A roof basket is held to each crossbar by clamps, and this piece presses two of its floor ribs down. Datum: midway between the ribs, at the height of their centres.

The ribs are 12 mm tubes at x = ±42.5. Two M8 bolt legs come up at x = ±63.5, each pulled by up to 1,000 N through a toothed flange nut with a 15.6 mm face. The nuts should bear at about z = 2. Below lies a plastic saddle. Between the ribs its hump rises to z = 8.3 at x = ±11 and dips to 5.5 in the middle; outside the ribs its top is at z = -6.

All the pull must reach the ribs, none the saddle, and the grip must survive the plastic bedding in. The nut's teeth need a hard surface that doesn't wear smooth. Wet, salty use; 80,000 a year.

Each leg pulls 21 mm outside its rib, so 21 N m bends the piece all the way between the ribs. At 28 x 3 mm that is 500 MPa. Mild steel would stay bent; C45 hardened to 34 HRC bears about 900. At 2 mm thick it would see 1,125 MPa.

I want it to work as a spring. It wraps each rib with a 6 mm inside radius, then drops at 45 degrees to flat ends for the nuts. The ends' undersides are at z = -1, 5 mm above the saddle; I estimate they sink 2.7 mm at full pull, to be tested. So the ribs take everything, and the spring follows as the plastic settles. Between the ribs it follows the hump with about 0.5 mm to spare.

The holes are 9 mm. It is pierced and formed soft in a progressive die, with no inside radius under twice the thickness, then hardened, zinc plated and baked against hydrogen cracking.

The part in CadQuery (millimetres):

```python
"""Strap. A hardened spring: its tips stand 5 above the saddle's ears and sink 2.7 at hand tight, so the whole pull of the legs grips the ribs."""

import cadquery as cq
from math import cos, hypot, radians, sin, tan

RIB_D = 12
RIB_PITCH = 85
CLAMP_L = 150
CLAMP_W = 28
BOLT_SPAN = 127
BOLT_HOLE = 9
STRAP_T, STRAP_R, STRAP_CROWN, DIP_X, DIP_ANGLE, DIP_R = 3, 6, 5, 11, 18, 12
STRAP_FLANK, STRAP_SEAT = 45, 2
STRAP_BENDS = [-STRAP_R, RIB_D / 2, STRAP_R, -DIP_R, STRAP_R, RIB_D / 2, -STRAP_R]  # inside radii; negative where the top is hollow


def mirrored(half):
    """Points from x = 0 outward, completed to the left."""
    return [(-x, z) for x, z in half[:0:-1]] + half


def corners(body, x, z):
    """The body's edges across the strap at this point and at its mirror image."""
    return body.edges("|Y").filter(lambda e: hypot(abs(e.Center().x) - x, e.Center().z - z) < 0.01)


def strap_line(lift):
    """Corners of the line that runs `lift` above the strap's underside, from the dip to the end; it wraps the rib."""
    crown, flank, dip = map(radians, (STRAP_CROWN, STRAP_FLANK, DIP_ANGLE))
    reach = (RIB_D / 2 + lift) / cos((flank - crown) / 2)
    x, z = RIB_PITCH / 2 + reach * sin((flank + crown) / 2), reach * cos((flank + crown) / 2)
    peak_x = DIP_X - lift * sin((dip - crown) / 2) / cos((dip + crown) / 2)
    peak_z, end_z = z + (x - peak_x) * tan(crown), STRAP_SEAT - STRAP_T + lift
    return [(0, peak_z - peak_x * tan(dip)), (peak_x, peak_z), (x, z), (x + (z - end_z) / tan(flank), end_z), (CLAMP_L / 2, end_z)]


under, top = strap_line(0), strap_line(STRAP_T)
strap = (
    cq.Workplane("XZ")
    .polyline(mirrored(under) + mirrored(top)[::-1])
    .close()
    .extrude(CLAMP_W / 2, both=True)
)
for r, low, high in zip(STRAP_BENDS[3:], under, top):
    inner, outer = (low, high) if r > 0 else (high, low)
    strap = corners(strap, *inner).fillet(abs(r))
    strap = corners(strap, *outer).fillet(abs(r) + STRAP_T)

strap = strap.edges("|Z").fillet(STRAP_R)
strap = (
    strap.copyWorkplane(cq.Workplane("XY", origin=(0, 0, STRAP_SEAT)))
    .rarray(BOLT_SPAN, 1, 2, 1)
    .hole(BOLT_HOLE)
)

result = strap
```
